- Job: keep a 9.5 kg battery from hopping in the hull of an outdoor robot that drives over slab edges.
- Datum: the battery's flat top, 176 x 280 mm, with edges rounded to 4 mm.
- Above it: a level plate whose underside is 12 mm higher. The pad stays on this plate.
- Between them: an opening in the frame, 178 x 332 mm, centred over the battery.
- Motion: the battery slides in lengthwise under the pad, and out again for service.
- Height errors of a folded hull have to be taken up.
- Dry, inside a closed hull; 80 a year.

The gap is 12 mm and varies with the folded hull, so the pad has to be springy. I take foam 16 mm thick, which the plate squeezes by 4 mm, a quarter of its height. A millimetre of error in the gap then changes the squeeze but doesn't end it.

The pad is 120 x 80 mm, well inside the opening. A foam that gives about 10 kPa at this squeeze presses with 0.01 x 9,600 = 96 N, roughly the battery's own weight of 93 N. A much larger pad would make the battery hard to slide in. The battery's 4 mm edge rounding is as high as the squeeze, so it leads the foam up and over.

A laser cuts the outline from sheet without a die. The corners have a radius of 8, so that no sharp tip is caught and peeled back by the sliding battery.

The model, in OpenSCAD:

```openscad
// Battery pad, drawn unsqueezed: z = 0 is its underside, which hangs 4 mm below the level of the battery's top; y runs along the battery.

$fn = 96;

PAD_W = 120;
PAD_L = 80;
PAD_T = 16;  // the plate above squeezes it by a quarter
PAD_R = 8;

module pad_outline() {
    offset(r = PAD_R)
        square([PAD_W - 2 * PAD_R, PAD_L - 2 * PAD_R], center = true);
}

linear_extrude(height = PAD_T)
    pad_outline();
```
